A clinic sets the heel firmness of a prosthetic foot by swapping one soft piece in its sole. Design that piece, in three grades of one shape.

Take the ankle bolt's axis as x = 0, toes toward −x, and z = 0 at the heel's underside. The foot is urethane foam, 45 Shore A, and its recess will be moulded to suit your part. A finger notch will open into the recess's inner side at x = 30: 14 mm wide, 6 mm out from that side and up to z = 9. A 21 mm hole for the bolt runs up at x = 0. A rigid spring lies above at z = 23, with a steel flange below it at z = 18, which reaches back to x = 18.5. Behind the flange, two screw heads hang from the spring down to z = 20, at x = 25 and 7.5 mm to either side. You have x = 12 to 54, 30 mm to either side, and 18 mm of height. The sole curves up toward the back, and the part must finish flush with it.

Heel strike brings 1,884 N at about x = 33, once a second. The part has to stay in without glue, come out by hand and never go in the wrong way round. One is fitted per foot, 5,000 a year.

Since the heel should behave as one cushion, I use the same kind of foam as the foot: self-skinning microcellular urethane, metered into a two-part mould. The charge sets the density, so one mould gives all three grades: 0.32, 0.4 and 0.5 g/cm³, from 35 to 65 Shore A.

The outline is a D with its flat side toward the toes. The underside follows the curve of the sole. Back to front the part won't go in, as the D's inner front corner would overlap the recess's round end by 7 mm. Upside down a plain D still would, as it is the same from both faces, and its back edge would then stand about 3 mm out of the sole. So the outer front corner is cut off at 45°, 11.4 mm along each side, and I ask the foot's designer to cut off the recess's corner alike, by 11 mm; upside down, the inner corner then overlaps by nearly 7 mm too.

It is 34.2 mm long, 41.2 wide and 16 tall. That is 0.6 mm a side more than the recess, and this squeeze holds it in. It won't yet come out by hand: the notch leaves a gap of only 5.4 mm beside the insert, too narrow for a fingertip, and the insert's side is upright and smooth, with no lip to hook. Before it is made, a loop of polyester tape, 10 mm wide and 0.5 mm thick, must be moulded into it at the sole's edge beside the notch, with both ends 12 mm deep in the foam. The loop reaches 30 mm out, enough for a finger to pull on, and folded in four it is 4 mm thick and tucks into the notch. If the insert carried the whole 1,884 N by itself, it would see about 1.6 MPa; the foam round it shares the load. About 7 mm of the foot's own foam stays between it and the spring, 4 mm under the screw heads, and 2 mm where the steel flange overlaps its front edge. The top edge is rounded to 3 mm, so that it starts into the recess easily.

The part in FreeCAD (millimetres); the model still lacks the tape loop:

```python
"""Heel insert. x = 0 is the ankle bolt's axis, but z = 0 is at the ball of the foot: the heel's underside is at z = 10."""

import math
import FreeCAD as App
import Part
from FreeCAD import Vector

heel_height = 10
form_rows = [
    # instep x, z; sole or heel x, z; outer y, inner y; widest line; fullness above, below; ridge, arch, sweep
    (-181, 13.5, -181, 10.5, -37, 26, 0.5, 2.6, 4.5, 0, 0, 7),
    (-180, 17.5, -180, 7.5, -39, 31, 0.45, 2.6, 4.5, 2, 2, 7),
    (-177, 23.5, -177, 4.5, -41, 36, 0.35, 2.6, 4.5, 4, 4, 7),
    (-171, 28, -171, 2.5, -42.5, 39, 0.3, 2.5, 4.5, 7, 7, 6),
    (-162, 31, -162, 1.5, -43.5, 42, 0.3, 2.5, 4.5, 8, 8, 5),
    (-150, 33, -150, 1, -44, 44, 0.28, 2.4, 4.5, 9, 9, 3),
    (-137, 36.5, -137, 0.5, -45, 45, 0.27, 2.3, 4.7, 9, 9, 1),
    (-122, 44, -122, 0, -46, 45, 0.26, 2.3, 5, 9, 6, 0),
    (-106, 56, -104, 0, -45, 43, 0.26, 2.4, 5.2, 9, 4, 0),
    (-91, 66, -83, 0.5, -43, 40, 0.3, 2.4, 5.2, 9, 4, 0),
    (-79, 72, -58, 4, -40, 37.5, 0.35, 2.5, 3.8, 9, 10, 0),
    (-70.5, 76.5, -29, 10, -37.5, 36, 0.4, 2.7, 3.4, 9, 9, 0),
    (-65, 80, 2, 11, -35.5, 35, 0.4, 2.8, 3.3, 9, 6, 0),
    (-61.5, 83, 32, heel_height, -34.5, 34.5, 0.4, 2.9, 3.6, 8, 1, 0),
    (-59, 85.5, 54, 15, -34, 34.5, 0.4, 3, 3.6, 8, 1, 0),
    (-57.5, 87.5, 62, 36, -33.5, 34.5, 0.45, 3, 2.6, 7, 3, 0),
    (-56, 89.5, 60.5, 58, -32, 34, 0.5, 3, 2.1, 7, 3, 0),
    (-55, 91.5, 56.5, 76, -31.5, 33.5, 0.5, 3, 2.2, 7, 3, 0),
    (-54, 94, 54, 91, -31.5, 33, 0.5, 3, 2.2, 7, 3, 0),
]
cushion_x, cushion_l, cushion_w, cushion_top, cushion_r, cushion_corner = 33, 33, 40, 26, 3, 4
cushion_squeeze = 0.6  # a side: it is pressed in without glue
cushion_cut = 11  # along each side of the recess's outer front corner, so that the insert won't go in upside down


def section(xt, zt, xb, zb, y0, y1, widest, upper, lower, ridge=0, arch=0, sweep=0, count=32):
    """A closed superellipse from (xb, zb) to (xt, zt), y0 to y1 wide.
    Ridge shifts its top inward, arch shifts its underside outward, and sweep swings its inner side forward."""
    points = []
    for k in range(count):
        across, along = math.sin(math.tau * k / count), -math.cos(math.tau * k / count)
        n, shift, share = (upper, ridge, 1 - widest) if along > 0 else (lower, arch, widest)
        r = (abs(across) ** n + abs(along) ** n) ** (-1 / n)
        across, along = across * r, along * r
        y = (y0 + y1) / 2 + across * (y1 - y0) / 2 + shift * along * (1 - across**2)
        rise = widest + along * share
        points.append(Vector(xb + (xt - xb) * rise - y * math.tan(math.radians(sweep)), y, zb + (zt - zb) * rise))
    curve = Part.BSplineCurve()
    curve.interpolate(Points=points, PeriodicFlag=True, Parameters=[float(k) for k in range(count + 1)])
    return Part.Wire([curve.toShape()])


def foot_form():
    """The foot, without its toes."""
    return Part.makeLoft([section(*row) for row in form_rows], True, False, False, 8)


def heel_plug(grow=0):
    """The heel insert's upright body, and the recess that takes it."""
    front, rear, r = cushion_x - cushion_l / 2 - grow, cushion_x + cushion_l / 2 + grow, cushion_w / 2 + grow
    cut = cushion_cut + (2 - math.sqrt(2)) * grow  # the cut face moves out by as much as the other sides
    corners = [(rear - r, r), (front, r), (front, cut - r), (front + cut, -r), (rear - r, -r)]
    points = [Vector(x, y, cushion_top) for x, y in corners]
    sides = Part.makePolygon(points)
    back = Part.Arc(points[-1], Vector(rear, 0, cushion_top), points[0]).toShape()
    plug = Part.Face(Part.Wire([*sides.Edges, back])).extrude(Vector(0, 0, -cushion_top))
    upright = [e for e in plug.Edges if e.BoundBox.ZLength > 1 and e.CenterOfMass.x < rear - r - 0.1]
    plug = plug.makeFillet(cushion_corner + grow, upright)
    return plug.makeFillet(cushion_r, [e for e in plug.Edges if e.CenterOfMass.z > cushion_top - 0.01])


result = heel_plug(cushion_squeeze).common(foot_form())
Part.show(result)
```
